Copper contact fingers in a busway plug lose their own spring force as they age hot, near 100 °C, so each needs a separate spring behind it that carries no current. The finger is 50 mm high and 3 mm thick, has two 6.2 mm holes 26 mm apart and is split by a 3 mm slot into two tines; the spring shares those holes, lies on the finger's outer face and should push both tines with about 60 N in all, 70 mm from the holes, while they move out 1.3 mm, or 2.3 mm if the busbar is off centre. A tunnel wall stands 7.5 mm from the finger's outer face, and with six fingers in a plug 3,600 springs are needed a year.

The force has to last on hot copper, in a space 7.5 mm deep. A leaf of 301 stainless spring steel keeps its temper there and needs no plating. It is laser cut and bent on a brake.

The strip is 1.2 mm thick and 46 mm wide, so it spans both tines. From the rivet holes it lies flat for 18 mm, then bows 3 mm away from the finger and comes back to touch it at 70 mm. The push therefore lands near the contact and not at the root. With the bow, the leaf takes up about 4 mm of the space.

The shape is given as fitted, before the busbar enters. At 70 mm the leaf yields about 11 N per mm, so 60 N takes some 5.4 mm. The busbar gives 1.3 mm of that, and the tip must be bent some 4 mm further in to give the rest. With the busbar off centre the leaf bends 4 + 2.3 = 6.3 mm and presses with about 70 N. The stress across the rivet holes is then 70 × 70 × 6 / (33.6 × 1.2²) = 610 MPa, which suits this steel.

The model, in build123d:

```python
"""Finger spring, as fitted. Y counts from the finger's end, 12 mm before the rivet holes, and X from its outer face."""

from build123d import *

BAR_H = 50
RIVET_PITCH = 26
FINGER_RIVET_Y = 12
LEAF_T = 1.2
CUT = Mode.SUBTRACT


def strip(points, thickness, radius=None):
    """Section of bent sheet along its middle line; the inside radius is one thickness unless given."""
    with BuildSketch() as section:
        with BuildLine():
            FilletPolyline(*points, radius=(radius or thickness) + thickness / 2)
        trace(line_width=thickness)
    return section.sketch


def pierce(plane, points, d, reach=7):
    with Locations(*[plane.location * Pos(*p) for p in points]):
        Cylinder(d / 2, 2 * reach, mode=CUT)


x = LEAF_T / 2
with BuildPart() as spring:
    with BuildSketch():
        add(strip([(x, 2), (x, 30), (x + 3, 56), (x, 82)], LEAF_T, 5))
    extrude(amount=BAR_H / 2 - 2, both=True)
    pierce(Plane.YZ, [(FINGER_RIVET_Y, s * RIVET_PITCH / 2) for s in (1, -1)], 6.2)

result = spring.part
```
